The steering column of a hull cleaning cart turns inside this part, which joins it to a thin sheet frame. Heights count from its lower end. The frame's floor meets it at 50.5 mm and the deck's top at 110 mm. Two flanged bushes, 83.5 mm outside and 12 mm long, are pressed into its ends with 0.1 mm of interference, with their flanges 133 mm apart; the lower takes up to 1,000 N sideways and the upper 600 N. A stop boss of 19.8 mm enters at 18 mm, straight ahead, and a brake boss of 21.8 mm at 35 mm, turned 60° to the left. The column is 78 mm across at its journals. Sea water floods the inside and must run out. Ten are needed yearly.

Standard 3 inch schedule 10 pipe, 88.9 mm outside and 82.8 inside, is nearly the finished part: it leaves just enough wall to bore the bush seats, 0.3 mm a side. But pipe may come with its wall 12.5% under size, and a bore of 83.6 mm would leave nothing to cut, so take a length that measures no more than 82.8 mm inside. In 316 it welds straight to the frame.

It is 133 mm long. Each end has an 83.4 mm seat, 13 mm long, and between them the bore is relieved to 84 mm, so only the seats need a fine cut. They are bored after welding, because the heat of deck, floor and bosses would pull them out of round and out of line.

The bosses get holes of 20 and 22 mm. A 5 mm hole at 15.5 mm drains the sleeve just above the lower bush. The load is small for such a tube: 1,000 N, 44.5 mm below the floor, bend it with 45 N m, or some 3 MPa in the plain section.

The model, in CadQuery:

```python
"""Column sleeve. From 3 inch schedule 10 pipe; both seats are bored after welding. It drains just above the lower bush.

The part stands on z = 0, but COLLAR_Z, SLEEVE_Z, STOP_Z, DRAIN_Z and BRAKE_Z count from the wheel axle, 96 mm below its lower end.
"""

import cadquery as cq

SLEEVE_D = 88.9
SLEEVE_SEAT_D = 83.4
SLEEVE_RELIEF_D = 84
SLEEVE_L = 133
BUSH_L = 12
BUSH_FLANGE_T = 2.5
COLLAR_Z = 93.5
SLEEVE_Z = COLLAR_Z + BUSH_FLANGE_T
STOP_Z = 114
STOP_HOLE_D = 20
DRAIN_D, DRAIN_Z, DRAIN_ANGLE = 5, 111.5, -30
BRAKE_Z = 131
BRAKE_ANGLE = 60
BRAKE_HOLE_D = 22

COLUMN_SLEEVE = [
    (SLEEVE_D / 2 - 0.4, 0),
    (SLEEVE_D / 2, 0.4),
    (SLEEVE_D / 2, SLEEVE_L - 0.4),
    (SLEEVE_D / 2 - 0.4, SLEEVE_L),
    (SLEEVE_SEAT_D / 2 + 0.5, SLEEVE_L),
    (SLEEVE_SEAT_D / 2, SLEEVE_L - 0.5),
    (SLEEVE_SEAT_D / 2, SLEEVE_L - BUSH_L - 1),
    (SLEEVE_RELIEF_D / 2, SLEEVE_L - BUSH_L - 2),
    (SLEEVE_RELIEF_D / 2, BUSH_L + 2),
    (SLEEVE_SEAT_D / 2, BUSH_L + 1),
    (SLEEVE_SEAT_D / 2, 0.5),
    (SLEEVE_SEAT_D / 2 + 0.5, 0),
]
SLEEVE_HOLES = [(STOP_HOLE_D, STOP_Z, 0), (BRAKE_HOLE_D, BRAKE_Z, BRAKE_ANGLE), (DRAIN_D, DRAIN_Z, DRAIN_ANGLE)]

sleeve = cq.Workplane("XZ").polyline(COLUMN_SLEEVE).close().revolve(360, (0, 0, 0), (0, 1, 0))

# each hole runs from the axis outwards, through one wall only
for d, z, angle in SLEEVE_HOLES:
    plane = cq.Plane(origin=(0, 0, z - SLEEVE_Z), xDir=(0, 0, -1), normal=(1, 0, 0))
    hole = cq.Workplane(plane).circle(d / 2).extrude(SLEEVE_D)
    sleeve = sleeve.cut(hole.rotate((0, 0, 0), (0, 0, 1), angle))

result = sleeve
```
